The ball joint that lifts a press's slide is set free of play from above, by a threaded part that presses a two-piece retaining ring down over the ball; 40 are needed a year. Measured upward from the ring's top, the slide's M200x4 internal thread ends at 55 mm in a flat face, a 22 mm high locknut sits on that face, and a 136 mm collar on the ball's stem dips to 100 mm as the 90 mm stem rocks 5 degrees about a point 50 mm below the ring's top. The part goes on over that collar, must hold the ring's halves by their four M8 threads on a 170 mm circle so that the joint can be lifted in whole, is turned with a hand spanner, and carries about 28 kN upward: 20 kN of knockout force and some 800 kg of slide and tool.

With 52 mm of M200x4 engaged, 28 kN shears the thread with less than 2 MPa, and C45 is ample. The height of 95 mm comes from the reach: 55 mm in the slide, 22 mm for the locknut, 1 mm to spare, and 17 mm of free neck for the spanner. That ends 5 mm under the rocking collar.

It is turned from hollow bar, with the thread and the underside in one chucking, because the face that presses on the ring must stand square to the thread.

The bore of 142 mm passes over the collar with 3 mm to spare on each side, and leaves the rocking stem about 13 mm at the top. The neck is 192 mm across, less than the thread's root, so the locknut slips over it. Four 10 mm holes in it take a pin spanner. Four screws pass down through the nut into the half rings, with their heads sunk in the top.

The part in FreeCAD (millimetres):

```python
"""Take-up nut."""

import math
import FreeCAD as App
import Part
from FreeCAD import Vector

CLEAR = {3: 3.4, 4: 4.5, 5: 5.5, 6: 6.6, 8: 9, 10: 11, 12: 13.5, 16: 17.5, 20: 22, 24: 26}
CAP_HEAD = {3: 5.5, 4: 7, 5: 8.5, 6: 10, 8: 13, 10: 16, 12: 18, 16: 24}


def polar(r, angle, centre=(0, 0)):
    return centre[0] + r * math.cos(math.radians(angle)), centre[1] + r * math.sin(math.radians(angle))


def bolt_circle(d, count, start=0):
    return [polar(d / 2, start + k * 360 / count) for k in range(count)]


TAKE_UP_D = 200
TAKE_UP_H = 95
TAKE_UP_BORE = 142
TAKE_UP_NECK = (192, 17)
SPANNER_HOLE = 10
SPLIT_SCREWS = bolt_circle(170, 4, 45)
UP = Vector(0, 0, 1)


def spots(z, points):
    return [(Vector(x, y, z), UP) for x, y in points]


def radial(r, z, angles):
    """Places on a cylinder about z that look outward."""
    return [(Vector(*polar(r, a), z), Vector(*polar(1, a), 0)) for a in angles]


def turned(points):
    """A section of (radius, z), revolved about an upright axis."""
    corners = [Vector(r, 0, z) for r, z in points]
    face = Part.Face(Part.makePolygon(corners + corners[:1]))
    return face.revolve(Vector(0, 0, 0), UP, 360)


def drill(shape, places, d, depth):
    return shape.cut([Part.makeCylinder(d / 2, depth, point, -way) for point, way in places])


def counterbore(shape, places, d, depth):
    shape = drill(shape, places, CLEAR[d], depth)
    return drill(shape, places, CAP_HEAD[d] + 2, d + 1)


bore, thread, neck, step = TAKE_UP_BORE / 2, TAKE_UP_D / 2, TAKE_UP_NECK[0] / 2, TAKE_UP_H - TAKE_UP_NECK[1]
nut = turned([(bore, 1), (bore + 1, 0), (thread - 3, 0), (thread, 3), (thread, step - 3), (thread - 3, step), (neck, step), (neck, TAKE_UP_H - 1), (neck - 1, TAKE_UP_H), (bore + 1, TAKE_UP_H), (bore, TAKE_UP_H - 1)])
nut = counterbore(nut, spots(TAKE_UP_H, SPLIT_SCREWS), 8, TAKE_UP_H)
nut = drill(nut, radial(neck, step + TAKE_UP_NECK[1] / 2, range(0, 360, 90)), SPANNER_HOLE, 12)  # for a pin spanner

result = nut.removeSplitter()
Part.show(result)
```
